Button housings sit on two sides of a robot's grip, where the operator's hand pulls the arm along. Each arm has two, and 80 arms are built a year: 160 pieces. No money is available for a mould.

- Seat: a flat aluminium face, 60 × 29 mm, its short edges rounded to 3 mm. At its centre a 5 mm hole brings the wires.
- Fixing points: M3 threads 8 mm to each side of the centre along the 60 mm, 9.5 mm deep.
- On top: a self-adhesive push button, 28 × 14 mm with round ends and 3 mm thick. Dust must not collect round it or in the screw holes.
- A gloved hand should find and hold it without looking.
- Load: 140 N sideways at the top, in any direction.
- Light, since it rides at the end of the arm.

With no mould, 160 a year suit sintered PA12, which also allows hollows and rounded forms at no extra cost. The pieces are smoothed and painted.

The body is 58 × 28 mm, just inside its seat's outline, and 44 mm high at a gently arched crown. Edges are rounded to 3 mm, and the upper shoulders to 7 mm. A shallow rest on each narrow side tells the fingers where they are.

Two M3 × 12 screws go in from above, through 6.5 mm wells down to a 4 mm floor, which leaves 8 mm in the thread. Pushed across its thin side, the pod tips about an edge 14 mm away: 140 × 44 / 14 / 2 = 220 N a screw, which M3 holds easily.

The button lies in a recess at 41 mm and covers both wells, so dust stays out of them. Round the button the recess leaves a gap of 0.3 mm, since sintered and painted walls vary too much for a closer fit. Up to 3 mm deep, it would collect dust if left open, so a bead of neutral alkoxy silicone fills it flush once the button is in. The bead stays elastic; it is cut, and laid anew, if the pod has to come off. The wires rise between them in a 5 mm hole. Two pockets from below, 11 × 21 mm and 32 mm deep, save powder and weight.

The part in CadQuery (millimetres):

```python
"""Pod."""

import cadquery as cq

CLEAR = {3: 3.4, 4: 4.5, 5: 5.5, 6: 6.6, 8: 9.0, 10: 11.0}
LEAD_HOLE = 5
POD = dict(width=58, thick=28, side=34, height=44, screw=(3, 12), pitch=16, floor=4, button=(28, 14), grip=(18, 9, 21))
POD_RECESS = POD["height"] - 3

half = POD["width"] / 2
pod_screws = [(side * POD["pitch"] / 2, 0) for side in (1, -1)]

pod = (
    cq.Workplane("XZ")
    .moveTo(-half + 1, POD["side"] + 4)
    .threePointArc((0, POD["height"]), (half - 1, POD["side"] + 4))
    .lineTo(half, 0)
    .lineTo(-half, 0)
    .close()
    .extrude(POD["thick"] / 2, both=True)
    .edges("|Y")
    .filter(lambda e: e.Center().z > 1)
    .fillet(7)
)
pod = pod.faces("|Y").edges("not <Z").fillet(3)

# the gap round the button is filled flush with silicone
recess = (
    cq.Workplane("XY", origin=(0, 0, POD_RECESS))
    .slot2D(POD["button"][0] + 0.6, POD["button"][1] + 0.6)
    .extrude(5)
)
pod = pod.cut(recess)

# a finger rest on each side
grip = cq.Workplane("XY").box(2, POD["grip"][1], POD["grip"][0]).edges("|X").fillet(2)
for side in (1, -1):
    pod = pod.cut(grip.translate((side * (half - 0.5), 0, POD["grip"][2])))

# pockets that save powder
pockets = (
    cq.Workplane("XY")
    .pushPoints([(-half + 9, 0), (half - 9, 0)])
    .rect(11, POD["thick"] - 7)
    .extrude(POD["side"] - 2)
    .edges("|Z")
    .fillet(2)
)
pod = pod.cut(pockets)

pod = (
    pod.copyWorkplane(cq.Workplane("XY", origin=(0, 0, POD_RECESS)))
    .pushPoints(pod_screws)
    .cboreHole(CLEAR[POD["screw"][0]], 6.5, POD_RECESS - POD["floor"])
    .pushPoints([(0, 0)])
    .hole(LEAD_HOLE)
)

result = pod
```
